- This shaft takes torque from a hollow gearhead to a track wheel's hub.
- Datum: the shaft's inner end, z outward.
- Gearhead: 18 mm bore up to z = 55, with a keyway for a 6 × 6 key.
- Bearings: two 6004 (20 mm bore, 12 wide) at z = 60 to 72 and 84 to 96, with a loose spacer between. Their inner rings turn under load.
- Seal: for a 25 mm shaft, at z = 97 to 104.
- Hub: 20 mm bore, z = 105 to 130, with a keyway for a 6 × 6 key. A washer on its outer end is drawn up by an M6 screw.
- Torque: 30 N m running, 45 at peak, 60 when the brake holds.
- Side load: 800 N of track pull and 420 N of weight, both at z = 107.5.
- Dry, dusty interiors; 50 a year.

Torque governs the inner end. The keyway leaves a 14.5 mm round in the 18 mm shaft. At 60 N m that round sees 16T/πd³ = 100 MPa of shear, which C45 steel carries. Bending is small: 900 N × 17.5 mm on the 20 mm seat gives 20 MPa.

The shaft is turned from bar, 129 mm long. The diameters step up from the inner end, so bearings and spacer slide on from there. They stop at a 25 mm collar, and a circlip at z = 60 holds them. The collar is also the seal's track and the hub's stop.

The bearing seats are 20.01 mm, a light press, because their rings turn under load. The gearhead key is 32 mm long and the hub key 20 mm. The outer end stops 1 mm inside the hub, so the M6 screw clamps the hub and not the shaft.

The model, in OpenSCAD:

```openscad
// Rear axle.

$fn = 96;

M6_COARSE = 1;
M6_CORE = 5;
B6004_BORE = 20;
B6004_WIDE = 12;
CLIP20_GROOVE = 19;  // DIN 471
CLIP20_SLOT = 1.3;
KEY6_WIDE = 6;  // DIN 6885, with the shaft keyway's depth
KEY6_HIGH = 6;
KEY6_SHAFT = 3.5;
SLIP = 0.04;  // the gearhead and hub seats are half of this under their bores
AXLE_TIGHT = 0.01;
EDGE = 0.5;  // lead-in on turned edges
TRACK_Y = 180;
TRACK_W = 55;
TRACK_OUT = TRACK_Y + TRACK_W;
CAP_T = 5;
END_THREAD = 12;
// places in Y count from the vehicle's middle, and the shaft's inner end (z = 0) is at AXLE_Y
BEARING_Y = 160;  // inboard face of the inner bearing
AXLE_SPACER = 12;  // the spacer's length
COLLAR_Y = BEARING_Y + 2 * B6004_WIDE + AXLE_SPACER;
COLLAR_D = 25;
COLLAR_L = 9;
AXLE_Y = 100;
AXLE_END_D = 18;
AXLE_END_L = 56;
AXLE_KEY_L = 32;
HUB_KEY_L = 20;
HUB_Y = COLLAR_Y + COLLAR_L;
HUB_L = TRACK_OUT - CAP_T - HUB_Y;
END_GAP = 1;  // a shaft ends this far short of its washer
eps = 0.01;

// diameter, length, chamfer at the lower end, chamfer at the upper end
REAR_AXLE = [
    [AXLE_END_D - SLIP / 2, AXLE_END_L, EDGE, 0],
    [B6004_BORE + AXLE_TIGHT, BEARING_Y - AXLE_Y - AXLE_END_L - CLIP20_SLOT, EDGE, 0],
    [CLIP20_GROOVE, CLIP20_SLOT, 0, 0],
    [B6004_BORE + AXLE_TIGHT, COLLAR_Y - BEARING_Y, 0, 0],
    [COLLAR_D, COLLAR_L, EDGE, EDGE],
    [B6004_BORE - SLIP / 2, HUB_L - END_GAP, 0, EDGE]
];

// diameter, middle, length
AXLE_KEYWAYS = [
    [AXLE_END_D, AXLE_END_L / 2, AXLE_KEY_L],
    [B6004_BORE, HUB_Y - AXLE_Y + (HUB_L - END_GAP) / 2, HUB_KEY_L]
];

// height at which step k starts
function start(steps, k) = k == 0 ? 0 : start(steps, k - 1) + steps[k - 1][1];

// (radius, z) along one step
function step_line(s, z) = concat(
    s[2] > 0 ? [[s[0] / 2 - s[2], z], [s[0] / 2, z + s[2]]] : [[s[0] / 2, z]],
    s[3] > 0 ? [[s[0] / 2, z + s[1] - s[3]], [s[0] / 2 - s[3], z + s[1]]] : [[s[0] / 2, z + s[1]]]
);

// A round piece along z
module turned(steps) {
    outside = [for (k = [0 : len(steps) - 1]) each step_line(steps[k], start(steps, k))];
    rotate_extrude()
        polygon(concat([[0, 0]], outside, [[0, start(steps, len(steps))]]));
}

module drill(d, depth) {
    translate([0, 0, -depth])
        cylinder(d = d, h = depth + eps);
}

// A blind thread, with the drilled run-out under it.
module tap(size, core, coarse, depth) {
    drill(size, depth);
    drill(core, depth + 2 * coarse);
}

module keyway(d, z, length) {
    translate([d / 2 - KEY6_SHAFT, 0, z])
        rotate([90, 0, 90])
            linear_extrude(KEY6_HIGH)
                hull()
                    for (side = [-1, 1])
                        translate([0, side * (length - KEY6_WIDE) / 2])
                            circle(d = KEY6_WIDE);
}

difference() {
    turned(REAR_AXLE);
    for (k = AXLE_KEYWAYS)
        keyway(k[0], k[1], k[2]);
    translate([0, 0, start(REAR_AXLE, len(REAR_AXLE))])
        tap(6, M6_CORE, M6_COARSE, END_THREAD);
}
```
